- Pushes a 215 g model aeroplane from behind its wing.
- Datum: the middle of the hub, on the motor's axis.
- Motor: an M5 stud, 12 mm long, on a flat face 3 mm ahead of the datum. A nut with a 10 mm seat clamps the hub from behind and needs at least 5 mm of the stud. The motor turns anticlockwise, seen from behind, which tightens the nut.
- Room: the tail boom passes 63 mm from the axis; fixed structure begins 6 mm ahead of the datum.
- Static thrust of at least 1.8 N; fastest flight about 20 m/s at 16,000 rpm.
- Torque 0.027 N·m in use and 0.039 N·m at most; 20,600 rpm unloaded, on a full battery of 8.4 V.
- Hits grass now and then, near people.
- 20,000 a year, and sold as a spare.

The boom caps the radius, so I take 58.5 mm and leave over 4 mm for flexing and play. To load that small disc fully I use three blades, up to 13.2 mm wide.

The pitch follows from the speed: 20 m/s at 16,000 rpm, or 267 turns a second, is 75 mm a turn. Near the hub a true helix would stand very steep, so the blade angle levels off below 36° there and the roots stay short along the axis.

Plain nylon bends on grass where a filled one would snap. Taking each blade as 1 g at 30 mm, 20,600 rpm pulls with 140 N; on some 11 mm² at the root that is about 13 MPa, well within nylon. Edges 0.8 mm thick fill in the mould and are kinder to fingers.

The hub is 11 mm across and 6 mm long, which leaves 6 mm of stud for the nut. Its 5.1 mm bore centres it. The blades' flat faces look aft, the side that pushes.

The model, in build123d:

```python
"""Propeller. Origin in the middle of the hub; z (UP) runs aft along the motor's axis, and x (FORE) out along a blade."""

import math
from build123d import *

HUB_D = 11
HUB_L = 6
BORE_D = 5.1
PITCH = 75
BLADES = 3
BLADE = [(4, 6, 2.4), (10, 8, 2.1), (18, 11, 1.8), (28, 13, 1.6), (38, 13.2, 1.4), (47, 12, 1.25), (54, 9.5, 1.1), (57, 6.5, 1), (58.5, 3, 0.9)]  # radius, chord, thickness
BLADE_ROOT_ANGLE, BLADE_EDGE = 36, 0.8
UP = Vector(0, 0, 1)
FORE = Vector(1, 0, 0)


def even(rows, count, measure):
    """Rows at even steps, on curves that pass through the given ones and never overshoot them."""
    steps = [math.dist([a[k] for k in measure], [b[k] for k in measure]) for a, b in zip(rows, rows[1:])]
    rates = [[(v - u) / h for u, v in zip(a, b)] for a, b, h in zip(rows, rows[1:], steps)]
    slopes = [rates[0], *([2 * p * q / (p + q) if p * q > 0 else 0 for p, q in zip(a, b)] for a, b in zip(rates, rates[1:])), rates[-1]]
    out = []
    for i in range(count):
        s, k = i * sum(steps) / (count - 1), 0
        while k < len(steps) - 1 and s > steps[k]:
            s, k = s - steps[k], k + 1
        t, h = s / steps[k], steps[k]
        out.append([(1 + 2 * t) * (1 - t) ** 2 * a + t * (1 - t) ** 2 * h * p + t * t * (3 - 2 * t) * b + t * t * (t - 1) * h * q
                    for a, b, p, q in zip(rows[k], rows[k + 1], slopes[k], slopes[k + 1])])
    return out


def blade_stations(count=16):
    """Each station of the blade along +x: its plane (x along the chord toward the leading edge, y toward the flat rear face), chord and thickness."""
    out = []
    for r, chord, thick in even(BLADE, count, (0, 1)):
        lean = math.radians(BLADE_ROOT_ANGLE) * math.tanh(math.atan(PITCH / (2 * math.pi * r)) / math.radians(BLADE_ROOT_ANGLE) * 1.1)
        out.append((Plane((r, 0, 0), x_dir=(0, math.cos(lean), -math.sin(lean)), z_dir=FORE), chord, thick))
    return out


sections = []
for plane, chord, thick in blade_stations():
    nose, tail, face = chord / 2, -chord / 2, BLADE_EDGE / 2
    at = lambda u, v: plane.from_local_coords((u, v, 0))
    edge = lambda u, way: at(u, 0) + UP * way * face
    back = Edge.make_spline([edge(nose, -1), at(0.3 * chord, face - 0.9 * thick), at(0.05 * chord, face - thick), at(-0.25 * chord, -0.5 * thick), edge(tail, -1)], parameters=[0, 0.2, 0.45, 0.75, 1])
    sections.append(Wire([back, *Wire.make_polygon([edge(tail, -1), edge(tail, 1), edge(nose, 1), edge(nose, -1)], close=False).edges()]))
with BuildPart() as propeller:
    Cylinder(HUB_D / 2, HUB_L, rotation=(0, 0, 60))
    with PolarLocations(0, BLADES):
        add(Solid.make_loft(sections))
    Hole(BORE_D / 2)

result = propeller.part
```
